Stirrers, condensers and funnels plug into a laboratory flask through three identical upright openings. This part is one of them. Distances are from its top rim.

- Accept an NS 24/40 ground cone: 24 mm at the rim, 1:10 on diameter, 40 mm long, gas-tight with grease.
- Give a joint clip an edge to hold.
- Join, below the taper, a borosilicate neck stub 28 mm outside and 23 mm bore, without harming the fit of the cone.
- Stay within 40 mm diameter, since the next opening's axis is 47 mm away.
- One of the three hangs in a padded clamp and carries the full flask, 12 N.
- Resist solvents, hydrochloric acid and −40 to 200 °C.
- Quantity: 1,200 a year.

The neck stub is borosilicate, so the socket is the same glass and can be fused to it. Heavy tube is tooled on a tapered mandrel, annealed and diamond-ground. Grinding comes before fusing, while the socket can still be spun on its own.

That order needs protection from the flame. A plain shank, 10 mm long and 28 mm outside with a 23 mm bore at its end, keeps the seam away from the ground taper and matches the stub.

The taper runs from 20 mm at its small end to the 24 mm gauge size, with a short lead-in at the mouth. The outside follows it from 25.5 to 28.5 mm, which keeps the wall at about 2.5 mm or more. A rounded bead 33 mm across stiffens the rim, gives the clip its edge and stays inside the 40 mm limit. The 12 N hangs on over 190 mm² of glass, less than 0.1 MPa.

The model, in build123d:

```python
"""Socket, upright along z; z = 0 is the taper's small end, 40 mm below the top rim."""

from build123d import *

TAPER = 0.1  # 1:10 on the diameter
LEAD_IN = 0.6  # at the mouth of the taper
JOINT_D, JOINT_L = 24, 40
SOCKET_D, WAIST_D, BEAD_D, BEAD_H = 28.5, 25.5, 33, 5.5
SHANK_L, SHANK_SHOULDER = 10, 4  # down to the seam
NECK_D = 28
NECK_WALL = 2.5


def corner(sketch, r, z):
    return sketch.vertices().sort_by_distance((r, z, 0))[0]


def half_section(corners):
    """A face from the axis out through corners (r, z) and back; a third number rounds that corner."""
    with BuildSketch() as sketch:
        Polygon((0, corners[0][1]), *[c[:2] for c in corners], (0, corners[-1][1]), align=None)
        for r, z, radius in (c for c in corners if len(c) == 3):
            fillet(corner(sketch, r, z), radius)
    return sketch.sketch


SOCKET = [(NECK_D / 2, -SHANK_L), (NECK_D / 2, -SHANK_SHOULDER, 5), (WAIST_D / 2, 0, 3), (SOCKET_D / 2, JOINT_L - BEAD_H, 0.6),
          (BEAD_D / 2, JOINT_L - BEAD_H + 1, 2.5), (BEAD_D / 2, JOINT_L, 2.5), (JOINT_D / 2 + LEAD_IN, JOINT_L)]


def socket_r(z):
    """Radius of the socket's taper at z above its small end."""
    return (JOINT_D - TAPER * (JOINT_L - z)) / 2


def ground_bore(radius, end, mouth, stock):
    """A taper along z from its small end up to its mouth, with a lead-in."""
    return [*[(radius(z) - stock, z) for z in (end, mouth - LEAD_IN)], (radius(mouth) + LEAD_IN, mouth)]


def socket_bore(stock=0):
    shank = NECK_D / 2 - NECK_WALL
    return [(shank, -SHANK_L), (shank, -SHANK_SHOULDER, 3), *ground_bore(socket_r, 0, JOINT_L, stock)]


outside = SOCKET
room = socket_bore()

with BuildPart() as part:
    with BuildSketch(Plane.XZ):
        add(half_section(outside))
        if room:
            add(half_section(room), mode=Mode.SUBTRACT)
    revolve()

result = part.part
```
